- Holds one short edge of the glass in a cast stove door, from the inside. Two per door, 4,000 a year.
- Datum: the middle of the window, which is 422 wide and 299 high.
- The glass is wrapped in soft tape. The taped edge ends at x 220, in a recess that ends at x 222. The tape stands 2 mm proud of the door's flat land and must be pressed level with it.
- The land runs from x 222 to 245. It has two M5 tapped holes at x 230, z ±80.
- The door handle's sleeve and a cast stop stand on the land between those holes, from z -2 to 44. They begin at x 223.
- Other retainers hold the long edges; they begin at z ±151.
- The metal must not touch the glass. It gets hot, and the glass must be renewable.

The handle decides the outline. A straight strip wide enough for the screws would run into the handle's sleeve, so I use a narrow strip with two ears.

The strip is 11 mm wide, from the window's edge at x 211 to the end of the recess at x 222. It covers the tape's full width and stops 1 mm short of the handle's stop. It is 299 mm long, which leaves 1.5 mm to the retainers above and below. The ears are 18 mm wide, reach out to x 239 on the land, and have 5.5 mm holes for the M5 screws.

Once the ears are screwed down on the land, the flat strip has pressed the tape by its 2 mm and can go no further, so the fitter cannot overload the glass. It is 1.5 mm steel, laser cut flat and painted. Turned half a turn, the same piece fits the other edge.

CAD program (FreeCAD, mm):

```python
"""Side retainer. The right one, drawn flat from the middle of the window: y here is the door's z. The handle passes between its two ears."""

import FreeCAD as App
import Part
from FreeCAD import Vector

M5_CLEAR = 5.5
WINDOW_W = 422
WINDOW_H = 299
T_RETAINER = 1.5
SIDE_RETAINER_W, EAR_W, EAR_L = 11, 18, 28
SIDE_SCREW_X, SIDE_SCREW_PITCH = 230, 160


def rounded_plate(length, width, y):
    plate = Part.makeBox(length, width, T_RETAINER, Vector(WINDOW_W / 2, y - width / 2, 0))
    corners = [e for e in plate.Edges if abs(e.tangentAt(e.FirstParameter).z) > 0.9]
    return plate.makeFillet(3, corners)


screw_ys = (-SIDE_SCREW_PITCH / 2, SIDE_SCREW_PITCH / 2)

strip = rounded_plate(SIDE_RETAINER_W, WINDOW_H, 0)
ears = [rounded_plate(EAR_L, EAR_W, y) for y in screw_ys]
screw_holes = [
    Part.makeCylinder(M5_CLEAR / 2, T_RETAINER, Vector(SIDE_SCREW_X, y, 0))
    for y in screw_ys
]
retainer = strip.multiFuse(ears).cut(screw_holes).removeSplitter()

result = retainer
Part.show(result)
```
